This frame joins the shin tube of a prosthetic leg to its powered foot, inside covers with 49 mm between their walls, and 250 are made a year. From the foot's pivot, x forward and y up, it holds a 10 mm pin at (0, 0) through a foot tongue 20 wide and 10.5 in radius, whose nose needs a stop 12.5 above the pivot; an 8 mm pin at (−22, 84) through an actuator eye 10 wide; and an M18 x 1 pyramid stud, 7.5 long with a 4 mm cross pin 5 down, on a dome of radius 25 with its flat at (−5, 107.5). A 32 x 64 circuit board faces forward at x = 8, centred at y = 54 on screws 24 x 56 apart, with plugs passing at y = 19.5 to the rear and y = 72 to the right. The actuator leans back to its lower pin at (−47, 4), and its motor is 41 across. The front cover's bosses stand 32 apart at the upper pin, two M3 screws a side at (−1, 30) and (−1, 56) hold the rear cover, and a 4 mm Hall sensor looks down at the tongue from the lower slot's roof at x = 6.5. The actuator pulls with 3.4 kN and the pivot takes 4.5 kN at every step.

Two forks, a dome and a board pocket have to keep their places under loads that reverse at every step, so the frame is milled from one block of 7075-T6.

The lower slot is 20.4 wide and the upper 10.4, each 0.2 clear of its neighbour per side. Both leave cheeks 10.8 thick. The upper pin presses them with 3,400/(2 x 10.8 x 8) = 20 MPa.

Between the forks the column is an open channel: flanges 4.5 thick at the sides carry the bending, and the board lies between them on four pads. Behind it the web thins to 2 mm only where the motor's plug passes.

The right-hand plug needs a notch in a flange that bends at every step. It is 16 wide with corners of radius 6.5, since sharp corners there would start a crack. The roof of the lower slot, 12.5 above the pivot, is the stop for the tongue's nose.

The model, in build123d:

```python
"""Ankle frame."""

import math
from build123d import *

ANKLE_X, ANKLE_Z = 5, 74
UPPER_PIN = (-22, 84)  # from the ankle pivot
LOWER_PIN = (-47, 4)  # from the ankle pivot
ANKLE_DOME_Z = 181.5
REAR_SCREWS, REAR_SCREW_DEEP = [(-1, 30), (-1, 56)], 6.5  # from the ankle pivot
DOME_R, DOME_FLAT, DOME_BASE = 25, 10, 19
DOME_CENTRE = -math.sqrt(DOME_R ** 2 - DOME_FLAT ** 2)
DOME_HIGH = -DOME_CENTRE - math.sqrt(DOME_R ** 2 - DOME_BASE ** 2)
STUD_D = 18
STUD_LONG = 7.5
STUD_ROOM = 3.2
STUD_PIN, STUD_PIN_AT = (4, 28), 5  # a hardened pin across the dome lies in a slot across the stud, and clocks the square
PIN_TIGHT = 0.02
LEAD_IN = 0.4  # at the mouth of a bore
POCKET_CORNER = 4.2
BOARD_SCREW_DEEP = 6
ANKLE_HALF, HEAD_HALF, HEAD_STEP, FORK_ROOT = 21, 16, -15.5, -12.5
EAR_R, DECK, ANKLE_FRONT, COLUMN_X = 11, 94, 15, -4.5
TONGUE_HALF = 10
TONGUE_ROOF = 12.5
PIVOT_D = 10
PIN_D = 8
EYE_HALF = 5
SIDE_PLAY = 0.2
RECESS_Y, RECESS_HALF, ANKLE_WEB = (15, 90), 16.5, (2, 4)
ANKLE_BOARD_X = 8
ANKLE_BOARD_Y = 54
ANKLE_BOARD_HOLES = (24, 56)
HALL_X = 6.5
MOTOR_CHANNEL = ((15, 44), (-9.5, 4.5))  # from and to in y and z
MOTOR_WAY, MOTOR_SLOT, LINK_NOTCH = (19.5, -2.5), (6, 6), (72, 16)  # y and z, run and width of the slot for the motor's plug; y and width of the notch
NOTCH_ROUND = 6.5  # the notch for the link's plug cuts a flange that bends at every step, so its corners are wide
ACTUATOR_LEAN = math.degrees(math.atan2(UPPER_PIN[0] - LOWER_PIN[0], UPPER_PIN[1] - LOWER_PIN[1]))


def outline(points, plane=Plane.XY):
    """A polygon; a third number rounds that corner."""
    with BuildSketch(plane) as shape:
        with BuildLine():
            Polyline([p[:2] for p in points], close=True)
        make_face()
        for p in points:
            if len(p) > 2:
                fillet(shape.vertices().sort_by_distance(p[:2])[0], p[2])
    return shape.sketch


def turn_by(point, angle):
    return tuple(Vector(point).rotate(Axis.Z, angle))[:2]


def dome_section(flat, foot, way=1):
    """The dome under a pyramid, from its flat to a round foot, in a link's side view (revolved about y)."""
    base = flat - way * DOME_HIGH
    with BuildSketch() as section:
        with BuildLine():
            Polyline((DOME_FLAT, flat), (0, flat), (0, foot), (DOME_BASE, foot), (DOME_BASE, base))
            RadiusArc((DOME_BASE, base), (DOME_FLAT, flat), -way * DOME_R)
        make_face()
    return section.sketch


def across(x=0, y=0, z=0):
    """A plane square to x; its sketch's x is the piece's y."""
    return Plane((x, y, z), x_dir=(0, 1, 0), z_dir=(1, 0, 0))


def level(x=0, y=0, z=0):
    """A plane square to y; its sketch's x is the piece's x."""
    return Plane((x, y, z), x_dir=(1, 0, 0), z_dir=(0, 1, 0))


def both_sides(frame, point, z):
    """Two places at a point of a side view, z from the middle, each facing outward: right, then left."""
    return [frame * Pos(*point, z), frame * Pos(*point, -z) * FLIP]


DOWN = (Align.CENTER, Align.CENTER, Align.MAX)
CUT = Mode.SUBTRACT
FLIP = Rot(180, 0, 0)


def board_pocket(half, low, high, holes, middle):
    """The room under a board, which leaves a pad for each of its screws."""
    w, h = holes[0] / 2 - 3.5, holes[1] / 2 - 3.5
    quarter = lambda end, way: [(middle + way * h, half, 2.6), (middle + way * h, w, 2), (end, w, 2.6)]
    right = quarter(low, -1)[::-1] + quarter(high, 1)
    return right + [(y, -z, r) for y, z, r in reversed(right)]


def under_pin(down, forward=0):
    """A point of the ankle frame's side view, measured along and across the actuator from its upper pin."""
    x, y = turn_by((forward, -down), -ACTUATOR_LEAN)
    return UPPER_PIN[0] + x, UPPER_PIN[1] + y


dome, cheek = ANKLE_DOME_Z - ANKLE_Z, 7
armpit = under_pin(cheek, (COLUMN_X - under_pin(cheek)[0]) / math.cos(math.radians(ACTUATOR_LEAN)))
corner = under_pin(cheek, -cheek)
side = [(-EAR_R, -EAR_R, EAR_R - 0.1), (EAR_R, -EAR_R, EAR_R - 0.1), (EAR_R, 4, 10), (ANKLE_FRONT, TONGUE_ROOF - 1, 3), (ANKLE_FRONT, DECK),
        (UPPER_PIN[0] - 4, DECK), (*corner, cheek), (*armpit, 4.2), (COLUMN_X, 55, 40), (-EAR_R, 15, 20)]
recess = lambda low, high: [(y, z, POCKET_CORNER) for y, z in ((high, RECESS_HALF), (low, RECESS_HALF), (low, -RECESS_HALF), (high, -RECESS_HALF))]
slot = EYE_HALF + SIDE_PLAY
with BuildPart() as frame:
    extrude(outline(side), ANKLE_HALF, both=True)
    for way in (1, -1):  # room for the cover, its bosses and the link cable
        for corners in ([(HEAD_STEP, 60), (HEAD_STEP, DECK), (-40, DECK), (-40, 60)], [(ANKLE_FRONT, DECK - 4), (ANKLE_FRONT, DECK), (ANKLE_FRONT - 4, DECK)]):
            extrude(outline(corners, Plane.XY.offset(way * HEAD_HALF)), 10, dir=(0, 0, way), mode=CUT)
    revolve(dome_section(dome, DECK).moved(Pos(-ANKLE_X, 0, 0)), Axis((-ANKLE_X, 0, 0), (0, 1, 0)))
    extrude(outline([(60, slot), (DECK + 1, slot, 4.2), (DECK + 1, -slot, 4.2), (60, -slot)], across(FORK_ROOT)), 30, dir=(-1, 0, 0), mode=CUT)
    with Locations((0, TONGUE_ROOF, 0)):
        Box(40, 30, 2 * (TONGUE_HALF + SIDE_PLAY), align=(Align.CENTER, Align.MAX, Align.CENTER), mode=CUT)
    extrude(outline(recess(*RECESS_Y), across(ANKLE_BOARD_X)), 20, dir=(1, 0, 0), mode=CUT)
    extrude(outline(board_pocket(RECESS_HALF, *RECESS_Y, ANKLE_BOARD_HOLES, ANKLE_BOARD_Y), across(ANKLE_WEB[1])), 10, dir=(1, 0, 0), mode=CUT)
    extrude(outline([(MOTOR_CHANNEL[0][a], MOTOR_CHANNEL[1][b], POCKET_CORNER) for a, b in ((0, 0), (1, 0), (1, 1), (0, 1))], across(ANKLE_WEB[0])), 15, dir=(-1, 0, 0), mode=CUT)
    with Locations(across(ANKLE_BOARD_X, ANKLE_BOARD_Y)), GridLocations(ANKLE_BOARD_HOLES[1], ANKLE_BOARD_HOLES[0], 2, 2):
        Cylinder(1.25, BOARD_SCREW_DEEP, align=DOWN, mode=CUT)  # M2.5
    with BuildSketch(across(sum(ANKLE_WEB) / 2, *MOTOR_WAY)):
        SlotCenterToCenter(*MOTOR_SLOT, rotation=90)
    extrude(amount=3, both=True, mode=CUT)
    with BuildSketch(Plane.XY.offset(HEAD_HALF)):
        with Locations((ANKLE_BOARD_X, LINK_NOTCH[0])):
            RectangleRounded(20, LINK_NOTCH[1], NOTCH_ROUND, align=(Align.MIN, Align.CENTER))
    extrude(amount=10, mode=CUT)
    with Locations(level(HALL_X, TONGUE_ROOF)):
        Cylinder(2, 6, mode=CUT)
    for at, d, half in (((0, 0), PIVOT_D, ANKLE_HALF), (UPPER_PIN, PIN_D, HEAD_HALF)):
        with Locations(both_sides(Location(), at, half)):
            CounterSinkHole(d / 2, d / 2 + LEAD_IN, half, 90)
    with Locations([(*at, way * ANKLE_HALF) for at in REAR_SCREWS for way in (1, -1)]):
        Cylinder(1.5, 2 * REAR_SCREW_DEEP, mode=CUT)  # M3
    with Locations(level(-ANKLE_X, dome)):
        Cylinder(STUD_D / 2, STUD_LONG + STUD_ROOM, align=DOWN, mode=CUT)
    with Locations((-ANKLE_X, dome - STUD_PIN_AT)):
        Hole((STUD_PIN[0] - PIN_TIGHT) / 2)

result = frame.part
```
